Sensor, valve, pump and battery cables have to cross the middle of a vehicle, over open space between two upright walls. Something must carry them, and 40 a year are needed.

- The walls are 12 mm thick, with inner faces 1,096 mm apart.
- Each has a window 194 mm wide and 140 high. The windows line up, and their sills are the datum.
- Cables, side by side and laid in from above: eleven of 5 to 6 mm and two of 9 mm at one crossing; eight of 5 to 6 mm and two battery cables of 17 mm at the vehicle's other.
- They must be supported for at least 50 mm beyond each wall, and must not touch a window's edge.
- A fitter may lean on the middle with 200 N.
- Dry, with vibration and some oil.

A flat strip would hold the cables but not the fitter. At mid-span 200 N gives 55 Nm, which is 484 MPa in a strip 170 mm wide and 2 mm thick. With both edges turned up to 35 mm, the same sheet sees about 39 MPa.

So the part is a plain trough of 2 mm S235, laser-cut and bent twice. The sides that stiffen it also keep the cables from shaking out, and the open top lets them be laid in at any point.

Inside it is 166 mm wide. Eleven small cables at 7 mm pitch and two larger ones at 16 mm take 109 mm; eight small ones and two battery cables at 25 mm take 106 mm. So all lie in one layer with room for more. Outside it is 170 mm, which leaves 12 mm at each side of a window.

The length is 1,240 mm. Resting on both sills, it reaches 60 mm past each wall, and the cables never meet a window's edge. It is welded in there.

They do cross the tray's own cut ends, where vibration would chafe them on the bare sheet. So the floor gets 160 mm of oil-resistant push-on edge trim for 2 mm sheet at each end, which fits the 162 mm that are flat between the bends. It is pushed on after welding and painting, and before the cables are laid in.

The part in OpenSCAD (millimetres):

```openscad
// Cross tray. y points up from the window sills, and z runs along the tray from mid-span.

$fn = 96;

LANE = [170, 35];
LANE_L = 1240;  // the floor's edge at each end takes 160 of push-on trim, after welding and painting
SHEET_T = 2;

// A flat-topped section on y = 0, with its two bottom corners rounded.
module round_bottom(width, height, radius) {
    hull() {
        for (side = [-1, 1])
            translate([side * (width / 2 - radius), radius])
                circle(radius);
        translate([-width / 2, radius])
            square([width, height - radius]);
    }
}

// The section of a plain trough: outside width and height; the bends' inside radius is the thickness.
module trough(width, height, thickness) {
    difference() {
        round_bottom(width, height, 2 * thickness);
        translate([0, thickness])
            round_bottom(width - 2 * thickness, height, thickness);
    }
}

linear_extrude(height = LANE_L, center = true)
    trough(LANE[0], LANE[1], SHEET_T);
```
